Three concealed hinges carry a 7.5 kg cabinet door outdoors. This part holds one upright pin, 5 mm thick, which stands 25 mm above a thrust face. Distances count from the pin's axis, with the door shut.

- It sits in a rain channel of 1.52 mm steel. The seat lies 13.2 mm inward and is flat from 8 mm in front to 9 mm behind; the channel's walls are 9.5 mm in front and 10.5 mm behind. Water must still run past.
- Above the thrust face the door's knuckle turns on the pin, 7.9 mm square and 30 mm long.
- The door's flange passes 4 mm outward of the axis at all heights. It is 1.5 mm thick, ends 5.5 mm behind the axis and swings inward through 124°.
- With the door at its stop, 35 N on its free edge act on a lever of 52 to 1: 1,820 N, or 607 N a hinge. The thin seat must be spared.
- 3,000 a year.

The thin seat governs the length. I let the foot run 42 mm up and down from the thrust face, so that 607 N at the pin spread over 84 mm of sheet. Four M4 screws at a pitch of 22 mm hold it, two on either side of that face.

The material is aluminium 6061-T6, anodised against the rain. An extruded profile gives foot, arm and eye; 3,000 pieces use about 250 m a year. Milling then cuts the ends back, so that the arm is 30 mm high.

The eye is 7.2 mm across and clears the door's flange by 0.4 mm. Behind the arm, a hollow of 8.5 mm radius lets the flange's edge swing in, whose outer corner turns at 7.8 mm. Above the thrust face, everything within 6.4 mm of the axis is milled away for the knuckle, whose corners turn at 5.6 mm.

The pin's hole is blind, 5.1 mm wide and 25 mm deep. The foot is 16 mm wide and leaves about 2 mm for water on each side.

The part in FreeCAD (millimetres):

```python
"""Hinge block. It stands in the rain channel on four M4 screws with threadlocker, whose play sets the door; the pin is bonded in its blind hole.
Its foot runs on past arm and knuckle, and spreads the pull of the door at its stop along the channel's web."""

import math

import FreeCAD as App
import Part
from FreeCAD import Vector

T = 1.52
EDGE_BREAK = 0.5
HINGE_SCREW = (4, 8)
WIDTH = 600
TUBE_W = 22.225
RIM = TUBE_W
DOOR_W = WIDTH - 4
PIN_SUNK = 25
PIN_HOLE = 5.1
KNUCKLE_BAR = 7.938
KNUCKLE = KNUCKLE_BAR / 2
PIVOT_X = DOOR_W / 2 - T - KNUCKLE
BLOCK_ARM = 30
BLOCK_HALF = 42
BLOCK_FRONT, BLOCK_REAR, BLOCK_FOOT, BLOCK_NECK, BLOCK_EYE, BLOCK_RELIEF = 7.5, 8.5, 6.5, 3.5, 3.6, 0.3
BLOCK_SWING, BLOCK_STEP = 8.5, 6.4  # room round the pin, for the edge of the door's flange and for the knuckle
BLOCK_SEAT = WIDTH / 2 - RIM + T - PIVOT_X
BLOCK_PITCH = 22
BLOCK_SCREWS = [(4.5, (k - 1.5) * BLOCK_PITCH) for k in range(4)]  # astride the thrust face, 12 from the heel and next to the web's root
BLOCK_THREAD = HINGE_SCREW[0]


def block_section():
    """The hinge block's extruded section: foot, arm and eye. The edge of the door's flange swings in behind the arm."""
    front, arm = -BLOCK_FRONT, -BLOCK_RELIEF
    toe = BLOCK_SEAT + BLOCK_FOOT

    # where the slope of the neck runs into the eye
    slope = math.atan2(BLOCK_FRONT - BLOCK_NECK, BLOCK_EYE)
    angle = slope - math.pi / 2 - math.acos(BLOCK_NECK * math.cos(slope) / BLOCK_EYE)
    neck = Vector(BLOCK_EYE * math.cos(angle), BLOCK_EYE * math.sin(angle), 0)

    eye = Vector(-math.sqrt(BLOCK_EYE**2 - arm**2), arm, 0)
    swing_start = Vector(-math.sqrt(BLOCK_SWING**2 - arm**2), arm, 0)
    swing_end = Vector(toe, math.sqrt(BLOCK_SWING**2 - toe**2), 0)
    heel = Vector(BLOCK_SEAT, front, 0)
    nose = Vector(-BLOCK_EYE, front, 0)
    rear_toe = Vector(toe, BLOCK_REAR, 0)
    rear_seat = Vector(BLOCK_SEAT, BLOCK_REAR, 0)

    edges = [
        Part.LineSegment(heel, nose).toShape(),
        Part.LineSegment(nose, neck).toShape(),
        Part.Arc(neck, Vector(BLOCK_EYE, 0, 0), eye).toShape(),
        Part.LineSegment(eye, swing_start).toShape(),
        Part.Arc(swing_start, Vector(-BLOCK_SWING, 0, 0), swing_end).toShape(),
        Part.LineSegment(swing_end, rear_toe).toShape(),
        Part.LineSegment(rear_toe, rear_seat).toShape(),
        Part.LineSegment(rear_seat, heel).toShape(),
    ]
    return Part.Face(Part.Wire(edges))


block = block_section().translated(Vector(0, 0, -BLOCK_HALF)).extrude(Vector(0, 0, 2 * BLOCK_HALF))
block = block.makeFillet(EDGE_BREAK, [e for e in block.Edges if e.BoundBox.ZLength > BLOCK_HALF])

cuts = [
    Part.makeBox(2 * BLOCK_STEP, 2 * BLOCK_REAR, BLOCK_HALF, Vector(-BLOCK_STEP, -BLOCK_REAR, 0)),
    Part.makeBox(2 * BLOCK_STEP, 2 * BLOCK_REAR, BLOCK_HALF - BLOCK_ARM, Vector(-BLOCK_STEP, -BLOCK_REAR, -BLOCK_HALF)),
    Part.makeCylinder(PIN_HOLE / 2, PIN_SUNK, Vector(0, 0, -PIN_SUNK)),
]
for y, z in BLOCK_SCREWS:
    cuts.append(Part.makeCylinder(BLOCK_THREAD / 2, BLOCK_FOOT, Vector(BLOCK_SEAT, y, z), Vector(1, 0, 0)))
for tool in cuts:
    block = block.cut(tool)

result = block
Part.show(result)
```
